The only control on this pool robot is a push button in the front slope of its hull. Please design the cap that the finger presses. Datum: the button's vertical axis, with heights above the floor in mm.

The hull's skin is at about 113 on the axis and falls forward at some 27 degrees. The cap runs in an oval guide, 21.9 wide and 18.9 deep at height 100.4, narrowing upward by 1.5 degrees a side. The guide's lower rim ends at 102.5 and is about 1.75 thick. Below sits a sealed switch with a square 3 mm plunger, its top at 100.4. It closes after 0.7 of travel, at 7 N. Two posts, 3.9 across at the top, stand 10.5 to either side and end at 99.2.

A hard push must not crush the switch, and the cap must not fall out. It lives in sun and chlorinated water. 50,000 a year.

I make the cap a hollow oval cup in UV-stabilised ABS, injection moulded with the opening down. It leaves 0.25 mm all round in its guide. The sides lean 1.5 degrees like the guide, which is also the draft. Its top follows the hull's slope and stands 1.2 mm proud, so a finger finds it under water.

Walls are 1.6 mm and the roof 2 mm. A 1.6 mm rib crosses the cup down to its rim and presses the plunger on the axis, wherever the finger lands.

Two lugs at the rim, 1.6 mm thick, reach under the guide and keep the cap in, with 0.5 mm of free lift. The same lugs stand over the posts. When the switch has closed, 0.5 mm is left. A harder push loads the switch until cap and switch give by that much, and only then do the posts take the rest, so this needs a test.

The gate sits on one lug, out of sight.

The part in FreeCAD (millimetres):

```python
"""Button. The origin is on the floor under the robot's centre, with z up and the robot's front toward -y; the button's axis stands at x = 0, y = -136."""

import FreeCAD as App
import Part
from FreeCAD import Vector
from math import radians, tan

RADIUS = 162  # half the hull's length
SEAM = 65
DECK = 121
DOME = [(0, SEAM, 1, 0), (1, 101, 1, 0.45), (20, DECK, 0.6, 1), (70, DECK, 0, 1)]  # poles of the hull's profile: how far inside its plan, height, and the share of a wall in each
BUTTON_Y, BUTTON_PLAN, BUTTON_PROUD = -136, (10.7, 9.2), 1.2
BUTTON_LOW = 100.4


def slope(angle):
    return tan(radians(angle))


def rib(x, y, z0, z1, draft=0.6):
    """A rib or pocket that spans x and y at z0 and narrows toward z1 by its draft."""
    lean = (z1 - z0) * slope(draft)
    wedge = Part.makeWedge(
        min(x), z0, -max(y), -max(y) + lean, min(x) + lean,
        max(x), z1, -min(y), -min(y) - lean, max(x) - lean,
    )
    return wedge.rotated(Vector(0, 0, 0), Vector(1, 0, 0), 90)


def span(middle, half):
    return middle - half, middle + half


def button_body(inset, z0, z1):
    sections = []
    for z in (z0, z1):
        major, minor = (r - inset - (z - BUTTON_LOW) * slope(1.5) for r in BUTTON_PLAN)
        sections.append(Part.Wire([Part.Ellipse(Vector(0, BUTTON_Y, z), major, minor).toShape()]))
    return Part.makeLoft(sections, True, True)


def button_crown(wall):
    """The hull's profile at the nose, so far inside its skin, turned about the robot's vertical centre line."""
    poles = [Vector(RADIUS - inset - wall * inward, 0, z - wall * down) for inset, z, inward, down in DOME]
    curve = Part.BezierCurve()
    curve.setPoles(poles)
    rest = Part.makePolygon([poles[-1], Vector(0, 0, poles[-1].z), Vector(0, 0, SEAM), poles[0]])
    profile = Part.Face(Part.Wire([curve.toShape()] + rest.Edges))
    return profile.revolve(Vector(0, 0, 0), Vector(0, 0, 1), 360)


def make_button():
    room = button_body(1.6, BUTTON_LOW - 1, DECK).common(button_crown(2 - BUTTON_PROUD))
    room = room.cut(rib((-12, 12), span(BUTTON_Y, 0.8), BUTTON_LOW - 2, DECK, -0.6))  # presses the switch
    room = room.makeFillet(0.8, [e for e in room.Edges if e.CenterOfMass.z > BUTTON_LOW])

    button = button_body(0, BUTTON_LOW, DECK).common(button_crown(-BUTTON_PROUD))
    button = button.makeFillet(0.8, [max(button.Edges, key=lambda e: e.CenterOfMass.z)])
    lugs = rib(span(0, BUTTON_PLAN[0] + 2), span(BUTTON_Y, 3), BUTTON_LOW, BUTTON_LOW + 1.6)  # lugs under the guide
    return button.fuse(lugs).removeSplitter().cut(room)


result = make_button()
Part.show(result)
```
